- A drone's arm folds down for transport. This lever holds it up on the ground and is opened with a finger, through 12 degrees.
- Positions: x outward from the joint's stop faces, z up from the arm's axis, y across.
- It straddles 12 mm wide ribs on both sides of the joint; they rise to z = 39, and the metal beside them to z = 28.
- Pivot: 4 mm pin fixed in the arm's rib at x = 70, z = 33.5.
- Catch: 4 mm pin fixed in the root's rib at x = -8, z = 32.
- Rest: a pad on the arm at z = 30, from x = 0 to 15, sets the closed position.
- Spring: 6 mm outside, standing at x = 80 from z = 28, 13 mm long when fitted, pushing up with 16 N.
- Lock: an M5 screw with a conical end enters the root's rib from +y at x = -16.5, z = 35. It pulls the lever toward the root with 500 N.
- The arm's own weight pulls with up to 400 N.
- Wet, with detergent. Yearly need: 800.

The lever works in tension between lock screw and pivot, at about 500 N, and its hook edge must not wear. I mill it from 7075 as an upside-down channel: a 3 mm web over two 3.8 mm cheeks, with a 12.4 mm groove for the ribs.

Between rest and pivot the cheeks are cut back to z = 35. The pull runs up to 6.2 mm below that section's centre, which gives about 36 MPa with bending, far below what 7075 bears.

The hook stands 0.35 mm clear of the catch pin and is undercut by 6 degrees, so the arm's weight draws it shut. The spring sits in a shallow pocket under the tail, 10 mm beyond the pivot, and presses the nose down.

The pivot hole is 4.03 mm and turns on its pin. The rest pin is set in a 4 H7 hole with retaining compound. A 3.97 mm hole would be too tight: a 4 m6 pin is up to 0.042 mm bigger, and with only 1.5 mm of cheek below the hole the wall would be stretched to about 580 MPa, where 7075 yields at about 500 and can crack in the wet. In the H7 hole the pin is at most 0.012 mm bigger, and the wall bears at most 170 MPa. A pad 3 mm thick on the nose lengthens the M5 thread to 6.8 mm.

CAD program (CadQuery, mm):

```python
"""Latch lever."""

import math
import cadquery as cq

RIB_W = 12
RIB_LOW = 28
CATCH, REST, LATCH = (-8, 32), (9, 32), (70, 33.5)  # the three pins of the latch
PIN_D = 4
HOOK_R, HOOK_GAP, HOOK_RAKE = 3.4, 0.35, 6  # the hook is undercut, so that the arm's weight pulls it shut
LOCK = (-16.5, 35)
LOCK_D = 5
LOCK_PAD, LOCK_PAD_END = 3, -11
LEVER_W, LEVER_TOP, LEVER_WEB, LEVER_NOSE, LEVER_TAIL = 20, 43, 3, -24, 86
LEVER_LOW = 28.5
SPRING_X = 80
SPRING_D = 6
SPRING_L = 13


def tan(a):
    return math.tan(math.radians(a))


def block(x0, x1, y0, y1, z0, z1):
    return cq.Workplane("XY", origin=(x0, y0, z0)).box(x1 - x0, y1 - y0, z1 - z0, centered=False)


LEVER_GROOVE, PAD_Y = RIB_W + 0.4, LEVER_W / 2 + LOCK_PAD


def lever_side():
    """The corners (x, z) of the side view, or (x, z, radius) where the corner is rounded."""
    roof, web = CATCH[1] + HOOK_R + 0.2, LEVER_TOP - LEVER_WEB
    hook = lambda z: CATCH[0] - PIN_D / 2 - HOOK_GAP - (z - CATCH[1]) * tan(HOOK_RAKE)
    throat = CATCH[0] + PIN_D / 2 + HOOK_R
    return [(LEVER_NOSE, LEVER_TOP, 1), (LEVER_NOSE, web - 3), (LOCK[0] - 0.5, LEVER_LOW), (hook(LEVER_LOW), LEVER_LOW), (hook(roof), roof, HOOK_R), (throat, roof, HOOK_R), (throat, LEVER_LOW, 1),
            (REST[0] + 6, LEVER_LOW, 4), (REST[0] + 13, 35, 6), (LATCH[0] - 13, 35, 6), (LATCH[0] - 5, LEVER_LOW, 4), (LATCH[0] + 4, LEVER_LOW, 4), (LEVER_TAIL, web), (LEVER_TAIL, LEVER_TOP, 1)]


side = lever_side()
lever = (
    cq.Workplane("XZ", origin=(0, PAD_Y, 0))
    .polyline([p[:2] for p in side])
    .close()
    .extrude(LEVER_W + LOCK_PAD)
)
for x, z, r in (p for p in side if len(p) == 3):
    lever = lever.edges(cq.selectors.NearestToPointSelector((x, LOCK_PAD / 2, z))).fillet(r)

lever = lever.cut(block(LOCK_PAD_END, LEVER_TAIL, LEVER_W / 2, PAD_Y, 0, LEVER_TOP))
lever = lever.cut(block(LEVER_NOSE, LEVER_TAIL, -LEVER_GROOVE / 2, LEVER_GROOVE / 2, 0, LEVER_TOP - LEVER_WEB))

for (x, z), d in ((LATCH, PIN_D + 0.03), (REST, PIN_D)):  # the rest pin's hole is H7, for retaining compound
    lever = lever.cut(cq.Workplane("XZ", origin=(x, LEVER_W / 2, z)).circle(d / 2).extrude(LEVER_W))

lock_tap = cq.Workplane("XZ", origin=(LOCK[0], PAD_Y, LOCK[1])).circle(LOCK_D / 2).extrude(PAD_Y - LEVER_GROOVE / 2)
spring_pocket = cq.Workplane("XY", origin=(SPRING_X, 0, RIB_LOW)).circle((SPRING_D + 0.6) / 2).extrude(SPRING_L)
lever = lever.cut(lock_tap).cut(spring_pocket)

result = lever
```
